A strip of 15 blue LEDs, 17 mm apart and 2.5 mm high, signals from each end of a delivery robot what it is about to do, and this part covers the strip and spreads its light. The strip is already stuck along the middle of a plastic ledge, 394 mm long with ends rounded to 9 mm radius and flat for 38 mm out from the chassis wall; its moulded-on lead, 3 mm thick with a large plug, leaves toward the wall 140 mm to the right of the middle, as one faces the wall. Keep below 34 mm above the ledge, where a laser scanner looks across, and expect daily disinfectant and knocks; 400 a year.

Single LEDs must not show, so the crest stands 31 mm above the ledge. That puts it 27 mm over the LEDs, more than one and a half times their spacing, and still under the scanner's view. The sloping front, which people see first, passes only 13 mm from the LEDs, however. That is three quarters of the 17 mm between them, so single LEDs can show there. No other shape of diffuser cures that: even an upright front at the edge of the ledge's flat would stand only 17.5 mm from the LEDs, about one spacing. The strip's designer is therefore asked for a strip with 120 LEDs to the metre: 30 of them, 8.3 mm apart, over the same length, no higher, and with the same power and lead. The front then has over one and a half times the spacing too, and the diffuser fits over that strip unchanged. Opal polycarbonate takes the knocks; contact with the disinfectant should be tested. For 400 a year it is thermoformed, to a wall of 1.5 mm.

The foot is 386 x 36 mm and the crest 318 x 16 mm. The front leans back by 29 degrees and the back by 6, so the piece leaves its tool freely. At each end the foot runs 5 mm on to the ledge's rounding, where the adhesive must fill a gap of up to about 2 mm.

The lead's plug can't be threaded through a small hole. A 7 mm hole is therefore drilled so low that it opens into the rim, and the diffuser is simply set down over the lead.

The model, in build123d:

```python
"""Diffuser."""

import math
from build123d import *

DIFFUSER_FOOT, DIFFUSER_CREST, DIFFUSER_H, DIFFUSER_T = (386, 36), (318, 16), 31, 1.5
END_LIGHT_LEAD = (140, 168)
UP = (0, 0, 1)
BACK = (0, 1, 0)
UNDER = (Align.CENTER, Align.CENTER, Align.MAX)


def at(x, y, z, way=UP):
    return Location(Plane((x, y, z), z_dir=way))


def drill(d, depth, places):
    """Holes that go in from each place, against its z."""
    with Locations(*places):
        Cylinder(d / 2, depth, align=UNDER, mode=Mode.SUBTRACT)


def plan_loft(rows, ruled=False):
    """A body through rounded rectangles: height, half width, front, back, corner radius."""
    with BuildPart() as body:
        for z, half, front, back, r in rows:
            with BuildSketch(Plane.XY.offset(z)):
                with Locations((0, (front + back) / 2)):
                    RectangleRounded(2 * half, back - front, r)
        loft(ruled=ruled)
    return body.part


def top_edges(part):
    return part.faces().sort_by(Axis.Z)[-1].edges()


def diffuser_body(wall=0, past=0):
    (foot_l, foot_w), (crest_l, crest_w) = DIFFUSER_FOOT, DIFFUSER_CREST
    end, back = (foot_l - crest_l) / 2 / DIFFUSER_H, 0.1
    face = (foot_w - crest_w) / DIFFUSER_H - back
    inward = lambda slope, z: slope * z + wall * math.hypot(1, slope)
    with BuildPart() as body:
        add(plan_loft([(z, foot_l / 2 - inward(end, z), inward(face, z) - foot_w / 2, foot_w / 2 - inward(back, z), 7 - wall) for z in (-past, DIFFUSER_H - wall)], ruled=True))
        fillet(top_edges(body), 4.5 - wall)
    return body.part


DIFFUSER_LEAD, DIFFUSER_LEAD_D = at(END_LIGHT_LEAD[0], DIFFUSER_FOOT[1] / 2 + 1, 2.5, BACK), 7

with BuildPart() as diffuser:
    add(diffuser_body())
    add(diffuser_body(DIFFUSER_T, 1), mode=Mode.SUBTRACT)
    drill(DIFFUSER_LEAD_D, 6, [DIFFUSER_LEAD])

result = diffuser.part
```
